- One of two side walls of a drone's arm hinge. The same piece must serve left and right.
- Datum: the fold axis; x outward, z up, in mm.
- It stands between two frame plates, at z −21 and z +15, each held by M4 screws at x −30 and −12. The upper plate ends at x −3.
- Pivot bush: 10.5 mm outside, 8 mm long, at (0, 0).
- Two cross bars with 6.5 mm ends: thrust stop at (24.7, 25.7), fold stop at (−20.7, −11.0).
- M10 index plunger at (14.7, −10.3).
- At full thrust this wall takes 1.0 kN up at the thrust stop and 0.95 kN down at the pivot. A hard landing puts 1.1 kN on the plunger.
- Outdoors, dry; 1,200 a year.

All the interfaces lie in one plane, so the cheek is a flat profile milled from 7075-T6 plate. The pivot and stop seats are reamed in the same clamping, which fixes their distances. Nothing differs between its two faces, so one piece fits both sides.

It is 8 mm thick. That matches the bush and leaves 2 mm of metal each side of the M4 threads in its edges. Those holes are 11 mm deep.

Beyond the upper plate's edge a horn rises to z 33 and holds the thrust stop, with 4 mm of metal above the seat. There the bar presses with 1,000 / (6.5 × 8) = 19 MPa. The plunger's thread keeps 7.7 mm from the bush seat.

A curved slot round the pivot, a straight slot and a 9.5 mm hole take out weight between the seats. The piece is tumbled and anodised.

The model, in build123d:

```python
"""Hinge cheek. Origin on the fold axis, x outward and level."""

import math
from build123d import *

def polar(r, angle):
    return r * math.cos(math.radians(angle)), r * math.sin(math.radians(angle))


PLATE_GAP = 36
FLOOR_Z = 628
UPPER_Z = FLOOR_Z + PLATE_GAP
ARM_RISE = 8
HINGE_Z = 649
SLEEVE_W = 36
CHEEK_T = 8
CHEEK_SCREWS = (-30, -12)
STOP_D, STOP_SPIGOT = 8, 6.5
STOP_OFFSET = (SLEEVE_W + STOP_D) / 2
STOPS = [(28, STOP_OFFSET), (-STOP_OFFSET, -8)]  # along and above the open arm: thrust stop, fold stop
LOCK_AT = polar(18, -43)
LOCK_THREAD = 10
PIVOT_BUSH_D = 10.5
CUT = Mode.SUBTRACT
UP = (Align.CENTER, Align.CENTER, Align.MIN)


def outline(points, plane=Plane.XY):
    """A closed sketch through corners (u, v) or (u, v, fillet radius)."""
    corners = [p[:2] for p in points]
    if sum(a[0] * b[1] - a[1] * b[0] for a, b in zip(corners, corners[1:] + corners[:1])) < 0:
        corners.reverse()
    with BuildSketch(plane) as sketch:
        Polygon(*corners, align=None)
        for u, v, r in (p for p in points if len(p) == 3):
            fillet(sketch.vertices().sort_by_distance((u, v, 0))[0], r)
    return sketch.sketch


def bosses(starts, way, d, length, mode=Mode.ADD):
    """Cylinders that run from each start along way."""
    with Locations(*[Plane(p, z_dir=way) for p in starts]):
        Cylinder(d / 2, length, align=UP, mode=mode)


def holes(mouths, way, d, depth, lead_in=0.0):
    """Holes that run from each mouth along way, with a 45 degree lead-in."""
    bosses(mouths, way, d, depth, CUT)
    if lead_in:
        with Locations(*[Plane(p, z_dir=way) for p in mouths]):
            Cone(d / 2 + lead_in, d / 2, lead_in, align=UP, mode=CUT)


def turned(point, angle):
    (x, y), (c, s) = point, polar(1, angle)
    return x * c - y * s, x * s + y * c


PY = (0, 1, 0)
PZ = (0, 0, 1)
NZ = (0, 0, -1)

low, high = FLOOR_Z - HINGE_Z, UPPER_Z - HINGE_Z
side = lambda points: [(x, -CHEEK_T / 2, z) for x, z in (turned(p, ARM_RISE) for p in points)]
with BuildPart() as cheek:
    extrude(outline([(-36, low), (20, low, 20), (38, -13, 6), (38, 0, 6), (30, 12, 10), (35, 33, 7), (17, 33, 7), (4, high, 6), (-36, high)], Plane.XZ),
            CHEEK_T / 2, both=True)
    with BuildSketch(Plane.XZ):  # curved lightening slot round the pivot
        SlotArc(Edge.make_circle(17, start_angle=8, end_angle=45), 7)
        with Locations((-20, -1.5)):
            SlotOverall(22, 6)
    extrude(amount=CHEEK_T, both=True, mode=CUT)
    holes([(29, -CHEEK_T / 2, -5)], PY, 9.5, CHEEK_T)  # lightening
    holes(side([(0, 0)]), PY, PIVOT_BUSH_D, CHEEK_T)
    holes(side(STOPS), PY, STOP_SPIGOT, CHEEK_T)
    holes(side([LOCK_AT]), PY, LOCK_THREAD, CHEEK_T)
    holes([(x, 0, low) for x in CHEEK_SCREWS], PZ, 4, 11)
    holes([(x, 0, high) for x in CHEEK_SCREWS], NZ, 4, 11)

result = cheek.part
```
